Seven outer-rotor motors in each survey drone, six for rotors and one for a scanning mirror, need the same fixed core to hold stator and shaft bearings on a 3 mm deck; that makes 1,750 a year, in a stream of cooling air. Measured up from the deck's top face, two 8 x 16 x 5 mm bearings lie at -1.5 to 3.5 and at 14 to 19, and a stator with a 22.04 mm bore rests at 8, its coil ends hanging down to 5.8 from a radius of 13 mm outward. The deck has a 20.1 mm centre hole, four M3 clearance holes on a 32 mm circle and air vents from a radius of 22 mm; the shaft lifts the lower bearing with up to 71 N (51 N of thrust, and 20 N from a spring under the shaft's collar), the same spring presses the upper one down with 20 N, and the stator reacts 1.5 N m.

Everything here is round about one axis, so the part is turned from 6061-T6 bar, in two chuckings: tower and upper seat first, then pilot and lower seat in a collet.

The 20 mm pilot centres it in the deck. A 40 mm flange takes the four M3 threads and stays clear of the vents at 44 mm. It is 5 mm thick, which leaves 0.8 mm under the coils.

The tower is 21.96 mm across for the bonded stator, which rests on a shoulder 1.5 mm wide. The torque loads that bond with 1.5 N m / 11 mm = 136 N, or 0.2 MPa over its 10 mm height.

Both bearing seats are 0.008 mm under size, so the outer rings are pressed in. Between them the bore narrows to 13.6 mm. That leaves two shoulders, 1.2 mm wide, which touch only the outer rings: the lower one takes the rotor's lift and the spring's push on the shaft, 71 N together, the upper one the spring's 20 N.

CAD program (build123d, mm):

```python
"""Motor base. Z points up, and the deck's top face is at Z = 11."""

from math import cos, radians, sin, tan
from typing import NamedTuple
from build123d import *

PITCH = {2: 0.4, 2.5: 0.45, 3: 0.5, 4: 0.7, 12: 1}
DOWEL_FLOAT = 0.3
POD_HALF = 11
BEARING_D = 16
BEARING_W = 5
BASE_D, BASE_PILOT, BASE_TOWER, MOTOR_SCREW_R = 40, 20, 22, 16
LOWER_BEARING_Z, UPPER_BEARING_Z = 9.5, 25
STATOR_Z = 19
BEARING_PRESS = 0.008


def polar(r, angle, centre=(0, 0)):
    return centre[0] + r * cos(radians(angle)), centre[1] + r * sin(radians(angle))


def ring_of(r, count, start=0):
    return [polar(r, start + k * 360 / count) for k in range(count)]


def anticlockwise(points):
    area = sum(a[0] * b[1] - a[1] * b[0] for a, b in zip(points, points[1:] + points[:1]))
    return points if area > 0 else points[::-1]


class Bore(NamedTuple):
    """A hole from "at" along a direction. kind: drill, ream, tap, or slot (drilled, then milled out both ways along "long"). Blind ones end in the drill's point."""
    at: tuple
    along: tuple
    d: float
    depth: float
    kind: str = "drill"
    blind: bool = False
    long: tuple = None

    @property
    def core(self):
        return self.d - PITCH[self.d] if self.kind == "tap" else round(self.d - 0.2, 1) if self.kind in ("ream", "slot") else self.d

    @property
    def drilled(self):
        return self.depth + self.blind * (3 * PITCH[self.d] if self.kind == "tap" else 0.5 if self.kind in ("ream", "slot") else 0)


DOWN = (0, 0, -1)
NORTH = (0, 1, 0)
LOW = (Align.CENTER, Align.CENTER, Align.MIN)
POINT = tan(radians(31))


def drill(bores):
    for b in bores:
        with Locations(Plane(b.at, z_dir=b.along)):
            Cylinder((b.core if b.kind == "slot" else b.d) / 2, b.depth, align=LOW, mode=Mode.SUBTRACT)
            if b.blind:
                Cylinder(b.core / 2, b.drilled, align=LOW, mode=Mode.SUBTRACT)
                with Locations((0, 0, b.drilled)):
                    Cone(b.core / 2, 0, b.core / 2 * POINT, align=LOW, mode=Mode.SUBTRACT)
        if b.kind == "slot":
            with BuildSketch(Plane(b.at, x_dir=b.long, z_dir=b.along)) as slot:
                SlotCenterToCenter(2 * DOWEL_FLOAT, b.d)
            extrude(slot.sketch, b.depth, mode=Mode.SUBTRACT)


def outline(points, plane=Plane.XY, radius=0):
    with BuildSketch(plane) as sketch:
        Polygon(*anticlockwise(points), align=None)
        if radius:
            fillet(sketch.vertices(), radius)
    return sketch.sketch


def turn(half_section, axis=Axis.Z, mode=Mode.ADD):
    """Revolves (radius, place along the axis) points."""
    plane = Plane.XZ if axis == Axis.Z else Plane((0, 0, 0), x_dir=NORTH, z_dir=DOWN)
    revolve(outline(half_section, plane), axis, mode=mode)


MOTOR_SCREWS = ring_of(MOTOR_SCREW_R, 4, 45)
BASE_FLANGE_TOP = POD_HALF + 5
BASE_BORES = [Bore((x, y, BASE_FLANGE_TOP), DOWN, 3, BASE_FLANGE_TOP - POD_HALF, "tap") for x, y in MOTOR_SCREWS]
TOWER_TOP = UPPER_BEARING_Z + BEARING_W

seat, tower, shoulder, c = (BEARING_D - BEARING_PRESS) / 2, (BASE_TOWER - 0.04) / 2, BEARING_D / 2 - 1.2, 0.3
with BuildPart() as base:
    turn([(seat + c, LOWER_BEARING_Z), (BASE_PILOT / 2 - c, LOWER_BEARING_Z), (BASE_PILOT / 2, LOWER_BEARING_Z + c), (BASE_PILOT / 2, POD_HALF), (BASE_D / 2, POD_HALF),
          (BASE_D / 2, BASE_FLANGE_TOP), (tower + 1.5, BASE_FLANGE_TOP), (tower + 1.5, STATOR_Z), (tower, STATOR_Z), (tower, TOWER_TOP - c), (tower - c, TOWER_TOP),
          (seat + c, TOWER_TOP), (seat, TOWER_TOP - c), (seat, UPPER_BEARING_Z), (shoulder, UPPER_BEARING_Z),
          (shoulder, LOWER_BEARING_Z + BEARING_W), (seat, LOWER_BEARING_Z + BEARING_W), (seat, LOWER_BEARING_Z + c)])
    drill(BASE_BORES)

result = base.part
```
